Plants fit their own sensors and hold-down bars to a robot's bag gripper. Two of these rails, one along each side, give them somewhere to clamp.
- Datum: the rail's middle.
- Attachments of up to 5 kg must clamp anywhere up to 450 mm either side, without drilling.
- Outside lies the gripper's side plate, 250 mm long. Inside, cross members butt against the rail, 30 mm from that plate.
- M8 screws pass from the plate through the rail into the cross members, at 110 mm either side and 15 mm above and below the middle.
- Corner brackets hold on the inner face with M6 nuts for 8 mm slots.
- It rides on a moving arm, so keep it light.
- 1000 a year.

"Anywhere, without drilling" asks for slots, so I saw the rail from 30 × 60 mm slotted aluminium profile. The 30 mm matches the gap between side plate and cross member, and the 60 mm stands upright, where the attachments bend it. It has two slots on each wide face and one on each edge.

At 1000 mm it reaches 500 mm either side, which leaves a clamp some length beyond the 450 asked for. Five kilograms there bend it with 49 × 0.325 = 16 N m at the side plate's edge, little for a section 60 mm high.

The only machining is four 9 mm holes straight through, 220 mm apart along the rail and 30 mm apart in height. They lie on the slots' centrelines, opposite the threads in the cross members, and take 0.4 mm off each lip of the 8.2 mm slots. Anodised 6063-T6 needs no paint, which would clog the slots.

CAD program (FreeCAD, mm):

```python
"""Long rail. It runs along z from one end, so its middle lies at z = 500; y is up."""

import FreeCAD as App
import Part
from FreeCAD import Vector

CLEARANCE = {3: 3.4, 4: 4.5, 5: 5.5, 6: 6.6, 8: 9, 10: 11, 12: 13.5, 16: 17.5, 24: 25}
PROFILE, PROFILE_CORE, PROFILE_SLOT, PROFILE_LIP = 30, 6.8, 8.2, 2.2  # 30 x 60, slot 8
LONG_RAIL = 1000
CROSS_RAIL_X = 110


def outline(corners):
    """A flat face through corners (u, v)."""
    points = [Vector(u, v, 0) for u, v in corners]
    return Part.Face(Part.makePolygon(points + points[:1]))


def both_sides(half):
    """Corners on the side of positive v, and their mirror image."""
    return half + [(u, -v) for u, v in half[::-1] if v]


CORES = [(0, -PROFILE / 2), (0, PROFILE / 2)]
LONG_RAIL_HOLES = [(y, LONG_RAIL / 2 + x) for x in (-CROSS_RAIL_X, CROSS_RAIL_X) for _, y in CORES]
PROFILE_CAVITY = [(PROFILE / 2 + 1, PROFILE_SLOT / 2), (PROFILE / 2 - PROFILE_LIP, PROFILE_SLOT / 2), (PROFILE / 2 - PROFILE_LIP, 8.3), (PROFILE / 2 - 5, 8.3), (6, 4.3)]


def profile_bar(length):
    bar = Part.makeBox(PROFILE, 2 * PROFILE, length, Vector(-PROFILE / 2, -PROFILE, 0))
    upright = [e for e in bar.Edges if abs(e.BoundBox.ZLength - length) < 0.01]
    bar = bar.makeFillet(2, upright)

    along = Vector(0, 0, length)
    cavity = outline(both_sides(PROFILE_CAVITY)).extrude(along)
    cutters = []
    for (x, y), turns in zip(CORES, ((0, 180, 270), (0, 90, 180))):
        for turn in turns:
            cutters.append(cavity.rotated(Vector(0, 0, 0), Vector(0, 0, 1), turn).translated(Vector(x, y, 0)))
        cutters.append(Part.makeCylinder(PROFILE_CORE / 2, length, Vector(x, y, 0)))
    middle = both_sides([(12.8, 4.5), (7, 4.5), (3, 8.8), (-3, 8.8), (-7, 4.5), (-12.8, 4.5)])
    cutters.append(outline(middle).extrude(along))
    return bar.cut(cutters)


def profile_rail(length, holes):
    drills = [
        Part.makeCylinder(CLEARANCE[8] / 2, PROFILE + 2, Vector(-PROFILE / 2 - 1, y, z), Vector(1, 0, 0))
        for y, z in holes
    ]
    return profile_bar(length).cut(drills)


result = profile_rail(LONG_RAIL, LONG_RAIL_HOLES)
Part.show(result)
```
